Wherever an M4 bolt clamps one of a robot's 15 mm square aluminium tubes, something inside has to take the squeeze. The tube's walls are 1 mm thick and dent at about 1,200 N, while these bolts are drawn to 2,500 N. The lower wall keeps its 4.5 mm bolt hole. The upper wall may be opened to as much as 9 mm, so that the part can be dropped in from above. Measured from the tube's underside, the inside floor is at 1 mm and the top face at 15 mm; the bolt's head or the next piece bears on that top face. One robot has 26 such places, and one robot is built a year.

The bolt's force has to bypass the upper wall, so the sleeve stands on the tube's floor and ends flush with its top: 14 mm long. A shorter one would let the wall dent before it took any load.

It is 7 mm outside and 4.4 mm inside, which leaves the M4 bolt 0.4 mm of play. The ring's area is 23 mm², so 2,500 N gives 107 MPa, within what 6063-T6 stands. The upper wall needs a hole of only 7.1 mm, which leaves most of its width.

The section is that of a plain tube, but 7 mm with a wall of 1.3 mm is not a usual stock size. Each sleeve is turned from 8 mm bar of 6063-T6, drilled 4.4 mm, parted off and faced to length, and the length is the one size that matters.

The part in FreeCAD (millimetres):

```python
"""Beam sleeve. z = 0 is the tube's top face, 15 above its underside; the sleeve reaches down from there to the tube's floor at -14."""

import FreeCAD as App
import Part
from FreeCAD import Vector

BEAM = (15, 15, 1)
SLEEVES = {4: 7, 5: 8}  # outside diameters of the crush sleeves round the M4 and M5 bolts through tubes
SLEEVE_WALL = 1.3


def make_bush(outside, bore, z0, z1):
    base = Vector(0, 0, z0)
    bush = Part.makeCylinder(outside / 2, z1 - z0, base)
    return bush.cut(Part.makeCylinder(bore / 2, z1 - z0, base))


size = BEAM
thread = 4

result = make_bush(SLEEVES[thread], SLEEVES[thread] - 2 * SLEEVE_WALL, size[2] - size[1], 0)
Part.show(result)
```
